The breaker's front cover has a place for a key lock. Please design the piece that closes it while no lock is fitted.

The opening goes through a 3 mm wall of ivory flame-retardant polycarbonate. It is 16 mm wide and 57 mm high, with fully round ends. Around it the cover's face is sunk 0.6 mm over 20.8 × 61.8 mm, again with round ends and on the same centre. Behind the opening stands the cap of the release coils, 4 mm back from the cover's face, and nothing may touch it.

The piece goes in from the front and only has to withstand fingers. The panel stands indoors at up to 40 °C, and its front must keep IP30. Each breaker has one, so we need 3,000 a year.

This is a cap that holds itself in the opening, so it needs no screw and no access from behind. It is injection moulded in the cover's own flame-retardant polycarbonate, so the two expand alike and can match in colour.

The plate is 20 × 61 mm and 1.6 mm thick. It lies in the sunk field with 0.4 mm of gap all round and overlaps the opening by 2 mm, which hides the edge. It stands 1 mm proud, with a 0.4 mm chamfer.

Behind it a ring measures 15.8 × 56.6 mm, so it enters the opening freely, and three pointed crush ribs on each long side do the gripping. They are 0.25 mm high over the 1.8 mm next to the plate, and run out to nothing toward the ring's free end. A plain ring 0.08 mm larger than the opening doesn't grip reliably: 16 mm in moulded polycarbonate varies by about ±0.08 mm on each piece, so its fit runs from 0.08 mm loose to 0.24 mm tight, and a loose blank can drop out and leave the front open. Across the ribs the ring measures 16.3 mm, which leaves 0.14 to 0.46 mm to grip. The ring's wall is 1.1 mm, and 1 mm at the ends, thin enough to give as it is pressed in. A solid plug would make the moulding 4.4 mm thick behind a visible face, and the face would sink.

The ring is 2.8 mm deep. It ends 3.4 mm behind the cover's face, 0.6 mm short of the coil cap.

The model, in OpenSCAD:

```openscad
// Lock blank, drawn in its place on the breaker: y = 0 is the cover's face,
// and the opening's centre is at x = -48, z = 338.5.

$fn = 96;

LOCK_FIELD = [-58, -38, 308, 369];  // left, right, bottom, top

area = LOCK_FIELD;
proud = 1;
seat = 0.6;  // y of the plate's back
edge = 0.4;  // chamfer around the front
spigot = 2.8;
// The spigot's outside, clear of the opening by 0.1 at the sides and 0.2 at the ends.
ring = [area[0] + 2.1, area[1] - 2.1, area[2] + 2.2, area[3] - 2.2];
rib = 0.25;  // height of the crush ribs
grip = 1.8;  // length over which they keep it
eps = 0.01;

function grown(area, by) =
    [area[0] - by, area[1] + by, area[2] - by, area[3] + by];

// Its z axis points to the front.
module front(y) {
    translate([0, y, 0]) rotate([90, 0, 0]) children();
}

// An upright slot by its edges.
module field(area) {
    r = (area[1] - area[0]) / 2;
    hull()
        for (v = [area[2] + r, area[3] - r])
            translate([area[0] + r, v]) circle(r);
}

module plate() {
    hull() {
        linear_extrude(seat + proud - edge) field(area);
        linear_extrude(seat + proud) field(grown(area, -edge));
    }
}

module spigot() {
    translate([0, 0, -spigot])
        linear_extrude(spigot + eps)
            difference() {
                field(ring);
                field(grown(area, -3.2));
            }
}

// Pointed, so that they crush to the opening's size; they run out toward the free end.
module crush_ribs() {
    sunk = 0.1;  // from the ring's side in to a rib's axis
    middle = (area[2] + area[3]) / 2;
    for (u = [ring[0] + sunk, ring[1] - sunk], v = [-14, 0, 14])
        translate([u, middle + v, 0])
            hull() {
                translate([0, 0, -grip])
                    linear_extrude(grip + eps) circle(sunk + rib, $fn = 4);
                translate([0, 0, eps - spigot])
                    linear_extrude(eps) circle(sunk / 2, $fn = 4);
            }
}

front(seat)
    union() {
        plate();
        spigot();
        crush_ribs();
    }
```
